Two identical cores sit end to end on a servo motor's shaft and carry its magnets and their flux, so 40,000 are needed a year for 20,000 motors. Each is centred on a seat of 10.015 to 10.024 mm, has 21 mm of length, and holds eight arc magnets 20.6 mm long with an inner radius of 8.19 mm and parallel gaps of 0.68 mm between neighbours. The second core is fitted turned over, its magnets must stand 7.5° from the first row without a fixture, and each core passes half of the 0.955 N m peak to the shaft at up to 4500 rpm.

The section is constant between the end faces, so the core can be pressed from iron powder and sintered. Solid iron also carries the magnets' flux.

To set the 7.5° with a single part number, one face has a radial dog and, opposite it, a notch. Both are turned 3.75° from the magnet pattern. When two cores meet face to face, dog enters notch and the two offsets add up. The dog is 2.4 mm wide at its foot and 0.8 mm high, with 10° flanks that release from the punch. The notch has only 0.04 mm of play across and 0.2 mm under the dog, so the faces still touch.

Eight ribs, 0.6 mm wide and 0.4 mm high, space the magnets on the 16.3 mm outside. The bore is sized to 10 H6, at least 0.006 mm tight on the shaft, and has 0.3 mm lead-ins for pressing.

The part in FreeCAD (millimetres):

```python
"""Rotor core."""

from math import radians, tan

import FreeCAD as App
import Part
from FreeCAD import Vector

LEAD_IN = 0.3
POLES, ROW_SKEW, ROW_L, CORE_OD, CORE_BORE, CORE_RIB = 8, 7.5, 21, 16.3, 10, (0.6, 0.4)
DOG_W, DOG_H, DOG_DRAFT, DOG_PLAY = 2.4, 0.8, 10, (0.04, 0.2)  # a dog and a notch in each core's face set the skew; play across and under it

ORIGIN, X, Z = Vector(0, 0, 0), Vector(1, 0, 0), Vector(0, 0, 1)


def core_body():
    body = Part.makeCylinder(CORE_OD / 2, ROW_L).rotated(ORIGIN, Z, 180 / POLES)  # seam under a rib
    rib = Part.makeBox(2 * CORE_RIB[1], CORE_RIB[0], ROW_L, Vector(CORE_OD / 2 - CORE_RIB[1], -CORE_RIB[0] / 2, 0))
    ribs = [rib.rotated(ORIGIN, Z, (i + 0.5) * 360 / POLES) for i in range(POLES)]  # ribs space the magnets
    return body.multiFuse(ribs).removeSplitter().cut(Part.makeCylinder(CORE_BORE / 2, ROW_L))


def dog(across=0.0, under=0.0):
    """A radial tooth with sloping flanks along +y, standing on z = 0."""
    foot, high = (DOG_W + across) / 2, DOG_H + under
    top = foot - high * tan(radians(DOG_DRAFT))
    profile = Part.makePolygon([
        Vector(-foot, 0, 0), Vector(foot, 0, 0), Vector(top, 0, high), Vector(-top, 0, high), Vector(-foot, 0, 0),
    ])
    return Part.Face(profile).extrude(Vector(0, CORE_OD, 0))


def ring(bore, outside, length):
    return Part.makeCylinder(outside / 2, length).cut(Part.makeCylinder(bore / 2, length))


face = App.Placement(Vector(0, 0, ROW_L), App.Rotation(Z, ROW_SKEW / 2))
flip = App.Placement(ORIGIN, App.Rotation(X, 180))

core = core_body()
for end, side in ((0, 1), (ROW_L, -1)):  # lead-ins
    core = core.cut(Part.makeCone(CORE_BORE / 2 + LEAD_IN, CORE_BORE / 2, LEAD_IN, Vector(0, 0, end), Vector(0, 0, side)))

tooth = dog().transformed(face.toMatrix())
tooth = tooth.common(ring(CORE_BORE + 2 * LEAD_IN, CORE_OD, DOG_H).translated(Vector(0, 0, ROW_L)))
core = core.fuse(tooth).removeSplitter()
core = core.cut(dog(*DOG_PLAY).transformed((face * flip).toMatrix()))

result = core
Part.show(result)
```
